A robot's wheels run between two parallel sheet-metal rails on each side. This part ties the rails together and keeps them apart, passing through the loop of a moving drive belt.

- Gap between the rails' faces: 87.5 mm.
- Each rail has one 6.7 mm hole on the part's axis. The inner rail is 3 mm thick, the outer one 2.5 mm.
- A 1/4-20 bolt, 15.9 mm long under its head, comes through each rail from outside.
- The belt and the nearest wheel leave a clear radius of 19 mm round the axis.
- A side collision can press on it with 2 kN.
- It must come out with a wrench when a belt is changed.
- Indoor use, four a year.

The bolts come from both ends, so the part only needs a thread at each end and the right length. Fluted 6063-T6 profile has a 5.1 mm bore along its whole length, which is already the tapping size for 1/4-20. Sawing to 87.5 mm and tapping is the whole job; a solid bar would have to be drilled first.

The threads are 16 mm deep. The bolts reach 12.9 mm in through the inner rail and 13.4 mm through the outer one, so they clamp before they bottom.

The profile's ribs reach 7.3 mm from the axis, well inside the 19 mm that is free. At a threaded end about 85 mm² of metal remains, so 2 kN gives 24 MPa. The flutes save weight but leave a wall of about 1.8 mm outside the thread, which is enough for a bolt that only clamps sheet.

CAD program (OpenSCAD, mm):

```openscad
// Standoff.

$fn = 96;
eps = 0.01;

BOLT_D = 6.35;
CHANNEL_W = 87.5;
// fluted 1/2 in profile
ROD_CORNER = 7.3;
ROD_FLUTE = 5;
ROD_BORE = 5.1;
ROD_THREAD = 16;

function polar(length, angle) = length * [cos(angle), sin(angle)];

ROD_OUTLINE = [
    for (k = [0:5])
        for (p = [[ROD_CORNER, 0], [6.7, 11], [ROD_FLUTE, 24], [ROD_FLUTE, 36], [6.7, 49]])
            polar(p[0], 60 * k + p[1])
];
length = CHANNEL_W;

module rod() {
    difference() {
        linear_extrude(length) polygon(ROD_OUTLINE);
        translate([0, 0, -eps]) cylinder(d = ROD_BORE, h = length + 2 * eps);
        translate([0, 0, -eps]) cylinder(d = BOLT_D, h = ROD_THREAD + eps);
        translate([0, 0, length - ROD_THREAD]) cylinder(d = BOLT_D, h = ROD_THREAD + eps);
    }
}

rod();
```
